A toy drone blows mist from its tail, and this vessel holds the water, about 3 ml if it fits. The datum is the nozzle's axis and the inner face of its grille, which closes the vessel's open rear end. There a soft seal, 17.7 mm across and 2.6 mm thick, carries the mist disc; the disc's leads leave downward, 20° off vertical. Two 1.4 mm screws, 13.2 mm to each side, draw the nozzle on; its ears end 1.6 mm ahead of the datum, and about 4 mm of thread comes through. The nozzle's skirt leaves 9.8 mm of radius, and has slots to reach through: 4.8 mm wide at each screw and 2.2 mm at the lamp. A 3 mm lamp sits 11.4 mm below the axis, with its flange at the datum, and must not be pushed in. Further forward, covers leave a bore of 7.14 mm radius, and the hull allows 24 mm of length. A soft plug with an 8 mm stem closes the filling opening, 14.2 mm ahead and 16.4 mm above the axis. A felt washer, 12.7 × 2 mm, sits at the front end. Make 100,000 a year.

Water, a thin wall and a branch at right angles point to injection moulded PP, which doesn't soak up water. The barrel's bore and the neck's bore each need a slide, and the mould parts through the neck. That is the price of a vessel without a glued joint that could leak.

The barrel is 7.2 mm in radius behind and tapers forward to pass the covers, with walls near 0.75 mm. Its bore averages 6.3 mm in radius over 19.9 mm: 2.5 ml, and the neck brings it to about 2.7. More would need a fatter or longer barrel, and there is no room. The tapered bore also grips the felt washer at the front.

At the rear a flange of 9.65 mm radius surrounds the seal's seat, notched for the leads. Side lugs take the screws in 1.1 mm pilots 5 mm deep. A small web below the flange stands behind the lamp. The neck's bore widens to 7.4 mm at the top, so the 8 mm stem is squeezed all round.

The part in CadQuery (millimetres):

```python
"""Tank: z points aft from the grille's inner face, along the nozzle's axis, and y up."""

from math import radians, tan
import cadquery as cq

PP_WALL = 0.75
PIN_DRAFT = 0.6
PILOT_D = 1.1
PILOT_L = 5
BOSS_D = 3.2
MIST_Y, MIST_Z = -120.2, 35
GRILLE_T = 0.8
LUG_X, LUG_T = 13.2, 2.4
SEAL_D = 17.7
SEAL_L = 2.6
LEAD_ANGLE = 20
LEAD_NOTCH = 2.2
TANK_R = 7.2
TANK_L = 23.2
FLANGE_R = 9.65
NECK_Y = -106
NECK_D = 9.2
NECK_Z = 51.4
LUG_END = 7.3
NECK_BORE = 7.4
LAMP_STOP = (1.6, 10.9)


def rise(run, angle):
    return run * tan(radians(angle))


def post(d, root, tip, angle=PIN_DRAFT):
    """A round feature along z that is d across at its tip and widens toward its root."""
    length = abs(tip - root)
    cone = cq.Solid.makeCone(
        d / 2 + rise(length, angle), d / 2, length,
        cq.Vector(0, 0, root), cq.Vector(0, 0, tip - root),
    )
    return cq.Workplane(obj=cone)


def spun(points):
    """A body revolved about z from its (radius, height) corners."""
    return cq.Workplane("XZ").polyline(points).close().revolve(360, (0, 0), (0, 1))


def tank_bores():
    """Water space, seat of the seal, notch for the disc's leads and pilots of the screws."""
    water = post(2 * (TANK_R - PP_WALL - rise(TANK_L, PIN_DRAFT)), -SEAL_L, PP_WALL - TANK_L, angle=0.5)
    seal = post(SEAL_D, 0, -SEAL_L)
    notch = (
        cq.Workplane("XY")
        .box(2, LEAD_NOTCH, SEAL_L + 2, centered=(True, True, False))
        .translate((FLANGE_R + 0.1, 0, -SEAL_L - 2))
        .rotate((0, 0, 0), (0, 0, 1), LEAD_ANGLE - 90)
    )
    pilot = post(PILOT_D, GRILLE_T - LUG_T, GRILLE_T - LUG_T - PILOT_L)
    return (
        water.union(seal)
        .union(notch)
        .union(pilot.translate((LUG_X, 0, 0)))
        .union(pilot.translate((-LUG_X, 0, 0)))
    )


def make_tank():
    neck_at, neck_top = MIST_Y - NECK_Y, NECK_Z - MIST_Z
    seat, end = -SEAL_L, -TANK_L

    def upright(body):
        """Turn a feature from z to y and set it on the neck's axis."""
        return body.rotate((0, 0, 0), (1, 0, 0), -90).translate((0, 0, neck_at))

    body = spun([
        (0, end - 0.2),
        (2, end - 0.2),
        (TANK_R - rise(TANK_L, PIN_DRAFT), end),
        (TANK_R, seat - 1.2),
        (FLANGE_R, seat - 0.9),
        (FLANGE_R, 0),
        (0, 0),
    ])
    neck = upright(post(NECK_D - 0.3, 0, neck_top))

    # lugs for the nozzle's screws
    tip, root = BOSS_D / 2 + 0.3, BOSS_D / 2 + 0.3 + rise(LUG_X, PIN_DRAFT)
    lug_h = LUG_END + GRILLE_T - LUG_T
    lug_plane = cq.Workplane("XY", origin=(0, 0, -LUG_END))
    bosses = lug_plane.pushPoints([(LUG_X, 0), (-LUG_X, 0)]).circle(tip).extrude(lug_h)
    lugs = (
        lug_plane
        .polyline([(-LUG_X, -tip), (0, -root), (LUG_X, -tip), (LUG_X, tip), (0, root), (-LUG_X, tip)])
        .close()
        .extrude(lug_h)
        .union(bosses)
        .intersect(spun([(0, -LUG_END), (2 * LUG_X, rise(2 * LUG_X, 1) - LUG_END), (2 * LUG_X, 0), (0, 0)]))
    )

    # stop behind the lamp's flange
    stop = (
        cq.Workplane("YZ")
        .polyline([
            (-TANK_R, 0),
            (-LAMP_STOP[1], 0),
            (-LAMP_STOP[1], GRILLE_T - LUG_T - 0.1),
            (0.1 - FLANGE_R, seat - 0.8),
            (-TANK_R, seat - 0.8),
        ])
        .close()
        .extrude(LAMP_STOP[0] / 2, both=True)
    )

    neck_bore = upright(post(NECK_BORE - 2 * rise(neck_top, PIN_DRAFT), neck_top, 0))
    return body.union(neck).union(lugs).union(stop).cut(tank_bores()).cut(neck_bore)


result = make_tank()
```
